The front cap closes the barrel of an electric rod cylinder, guides the rod and forms the mounting face. Distances in mm run forward from the barrel's end, on the rod's axis.
- Barrel: 45.5 square, corners R6.5, bore 32. Each side face has two switch slots, 6.5 wide, 5.5 deep, 6.5 either side of centre; switches slide in from the front.
- Mounting face at 23; spigot 30 d11, 10 long.
- Four M6 bolts on a 32.5 square, heads 9.8 × 19.5, tops 0.5 below that face and tapped M6 for the machine's screws.
- Rod 15.95; bush 18 × 17, flange 24 × 1; ahead of it a wiper 26 × 6, bead 27.2. The rod end comes back to 41.5.
- Rubber buffer 28.8 × 3, its face 4.5 inside the barrel; takes 300 N.
- Breather disc 6 × 3, joining the upper keyway, which reaches 18 from the axis, to the outside.
- Indoors, IP40; 1,500 a year.

Bolts, rod and switch slots all have to share a 45.5 mm square. At 1,500 a year I machine the cap from slices of extruded 6063-T6.

- **Alignment:** the 31.95 spigot and the 18 bush bore are cut in one setting from behind, so the rod runs true to the barrel.
- **Bolts:** 10.5 counterbores leave a 3 mm floor under each head. Tightening loads that floor most: 5 Nm pulls about 5 / (0.2 × 0.006) = 4,200 N, or 4,200 / 41 mm² = 102 MPa under the head, against a yield of about 170 for 6063-T6. A 300 N stop adds at most 75 N a bolt, or 2 MPa.
- **Switches:** two channels a side, 6.75 wide, continue the slots into sides sunk 5.5 between round corner lugs.
- **Buffer:** its seat widens from 28 at the mouth to 28.7 at the floor, which holds the squeezed-in disc.
- **Nose:** it ends at 41, 0.5 short of the rod end. Ahead of the spigot it is 29 across, with 0.9 of wall round the wiper's groove.
- **Breather:** its pocket opens upward through a 4 mm window. The barrel's end keeps the disc in, and the keyway laps it by 1.6.

The part in FreeCAD (millimetres):

```python
"""Front cap."""

from math import asin, atan2, copysign, cos, pi, radians, sin, sqrt, tan

import FreeCAD as App
import Part
from FreeCAD import Vector

CLEAR = {2.5: 2.9, 3: 3.4, 4: 4.5, 5: 5.5, 6: 6.6}
LEAD_IN = 0.3


def corners(x, y):
    return [(x, y), (-x, y), (-x, -y), (x, -y)]


BODY, BODY_R, BOLT_SQUARE = 45.5, 6.5, 32.5
BOLTS = corners(BOLT_SQUARE / 2, BOLT_SQUARE / 2)
FRONT_L = 23
SLOT_DEEP = 5.5
SLOT_R = 0.4
NOSE_D = 29.9
NOSE_L = 10
SNOUT_D = 29
SNOUT_L = 8
NOSE_END = FRONT_L + NOSE_L + SNOUT_L
RIB_W, RIB_L, RAMP, LUG_BLEND = 6, 8, 45, 3.2
RAMP_L = SLOT_DEEP / tan(radians(RAMP))
BROW_L, BROW_DEEP = 6.5, 0.4
BREATHER_D, BREATHER_L, BREATHER_AT, WINDOW_W = 6, 3, (0, 19.4), 4  # it laps the end of the upper keyway
SPIGOT_D, SPIGOT_L = 31.95, 3
BUMPER_SUNK = 1.5
BUMPER_MOUTH, DOVETAIL = 28, 76  # an undercut seat keeps the bumper in
BUMPER_FLOOR = BUMPER_MOUTH + 2 * BUMPER_SUNK / tan(radians(DOVETAIL))
BUSH_D = 18
BUSH_FLANGE_T = 1
WIPER_D = 26
WIPER_L = 6
BEAD_D, BEAD_W, WIPER_Z = 27.2, 2, NOSE_END - WIPER_L  # the wiper's bead snaps into a groove
BOLT_SEAT_D, BOLT_SEAT = 10.5, 20


def turned(contour):
    points = [(0, contour[0][1])] + [(d / 2, z) for d, z in contour] + [(0, contour[-1][1])]
    points.append(points[0])
    face = Part.Face(Part.makePolygon([Vector(x, 0, z) for x, z in points]))
    return face.revolve(Vector(0, 0, 0), Vector(0, 0, 1), 360)


def boss(d, start, end, place=(0, 0)):
    return Part.makeCylinder(d / 2, end - start, Vector(place[0], place[1], start))


def spigot(d, root, tip):
    back = copysign(LEAD_IN, root - tip)
    return turned([(d, root), (d, tip + back), (d - 2 * LEAD_IN, tip)])


def seat(d, mouth, floor, lead_in=LEAD_IN):
    return turned([(d + 2 * lead_in, mouth), (d, mouth + copysign(lead_in, floor - mouth)), (d, floor)])


def holes(places, d, start, end):
    return [boss(d, start, end, place) for place in places]


def bumper_seat(mouth, floor):
    return turned([(BUMPER_MOUTH, mouth), (BUMPER_FLOOR, floor)])


def front_block():
    """Where the front cap meets the barrel: two channels a side carry the barrel's slots on."""
    channel = BOLT_SQUARE / 2 - BODY_R - RIB_W / 2
    block = Part.makeBox(BODY, BODY, RIB_L, Vector(-BODY / 2, -BODY / 2, 0))
    for x, y in corners(BODY / 2, (RIB_W + channel) / 2):
        block = block.cut(Part.makeBox(2 * SLOT_DEEP, channel, RIB_L, Vector(x - SLOT_DEEP, y - channel / 2, 0)))
    upright = [e for e in block.Edges if e.BoundBox.ZLength > RIB_L / 2]
    block = block.makeFillet(SLOT_R, [e for e in upright if abs(e.CenterOfMass.y) < BOLT_SQUARE / 2])
    outer = [e for e in block.Edges if e.BoundBox.ZLength > RIB_L / 2
             and abs(e.CenterOfMass.x) > BODY / 2 - 0.01 and abs(e.CenterOfMass.y) > BODY / 2 - 0.01]
    return block.makeFillet(BODY_R, outer)


def lug_section():
    """The front cap further on: sunk sides between four round lugs."""
    side = BODY / 2 - SLOT_DEEP
    bolt = BOLT_SQUARE / 2
    wall = bolt - BODY_R  # the channel's outer wall cuts the blend short
    blend_x = side + LUG_BLEND  # the cutter's radius
    blend_y = bolt - sqrt((BODY_R + LUG_BLEND) ** 2 - (blend_x - bolt) ** 2)
    meet = atan2(blend_y - bolt, blend_x - bolt)
    start = pi - asin((wall - blend_y) / LUG_BLEND)

    def on_blend(angle):
        return blend_x + LUG_BLEND * cos(angle), blend_y + LUG_BLEND * sin(angle)

    def on_lug(angle):
        return bolt + BODY_R * cos(angle), bolt + BODY_R * sin(angle)

    quarter = [
        (side, 0),
        (side, wall - SLOT_R),
        (side + SLOT_R * (1 - sqrt(0.5)), wall - SLOT_R * (1 - sqrt(0.5))),
        (side + SLOT_R, wall),
        on_blend(start),
        on_blend((start + meet + pi) / 2),
        on_lug(meet),
        on_lug((meet + pi / 2) / 2),
        (bolt, BODY / 2),
        (0, BODY / 2),
    ]
    edges = []
    for sx, sy in corners(1, 1):
        p = [Vector(sx * x, sy * y, 0) for x, y in quarter]
        run = [
            Part.LineSegment(p[0], p[1]).toShape(),
            Part.Arc(p[1], p[2], p[3]).toShape(),
            Part.LineSegment(p[3], p[4]).toShape(),
            Part.Arc(p[4], p[5], p[6]).toShape(),
            Part.Arc(p[6], p[7], p[8]).toShape(),
            Part.LineSegment(p[8], p[9]).toShape(),
        ]
        edges += run if sx == sy else run[::-1]  # end to end around the outline
    return Part.Face(Part.Wire(edges))


lugs = lug_section().translated(Vector(0, 0, RIB_L)).extrude(Vector(0, 0, FRONT_L - RIB_L))  # the lugs start at a step
part = front_block().fuse(lugs).removeSplitter()

ramp = [(-BODY / 2, RIB_L), (BODY / 2, RIB_L), (BODY / 2 - SLOT_DEEP, RIB_L + RAMP_L), (SLOT_DEEP - BODY / 2, RIB_L + RAMP_L)]
ramp_face = Part.Face(Part.makePolygon([Vector(x, -RIB_W / 2, z) for x, z in ramp + ramp[:1]]))
part = part.fuse(ramp_face.extrude(Vector(0, RIB_W, 0))).removeSplitter()

for y in (BODY / 2, -BODY / 2):
    part = part.cut(Part.makeBox(BODY, 2 * BROW_DEEP, 2 * BROW_L, Vector(-BODY / 2, y - BROW_DEEP, FRONT_L - BROW_L)))

for shape in (
    boss(NOSE_D, FRONT_L, FRONT_L + NOSE_L),
    spigot(SNOUT_D, FRONT_L + NOSE_L, NOSE_END),
    spigot(SPIGOT_D, 0, -SPIGOT_L),
):
    part = part.fuse(shape)
part = part.removeSplitter()

cutters = [
    bumper_seat(-SPIGOT_L, BUMPER_SUNK - SPIGOT_L),
    seat(WIPER_D, NOSE_END, WIPER_Z - BUSH_FLANGE_T),
    seat(BUSH_D, WIPER_Z - BUSH_FLANGE_T, -SPIGOT_L),
    boss(BEAD_D, WIPER_Z, WIPER_Z + BEAD_W),
]
cutters += holes(BOLTS, CLEAR[6], 0, FRONT_L)
cutters += holes(BOLTS, BOLT_SEAT_D, FRONT_L - BOLT_SEAT, FRONT_L)
cutters += holes([BREATHER_AT], BREATHER_D, 0, BREATHER_L)
cutters.append(Part.makeBox(WINDOW_W, BREATHER_D, BREATHER_L, Vector(BREATHER_AT[0] - WINDOW_W / 2, BREATHER_AT[1], 0)))
for cutter in cutters:
    part = part.cut(cutter)

result = part.removeSplitter()
Part.show(result)
```
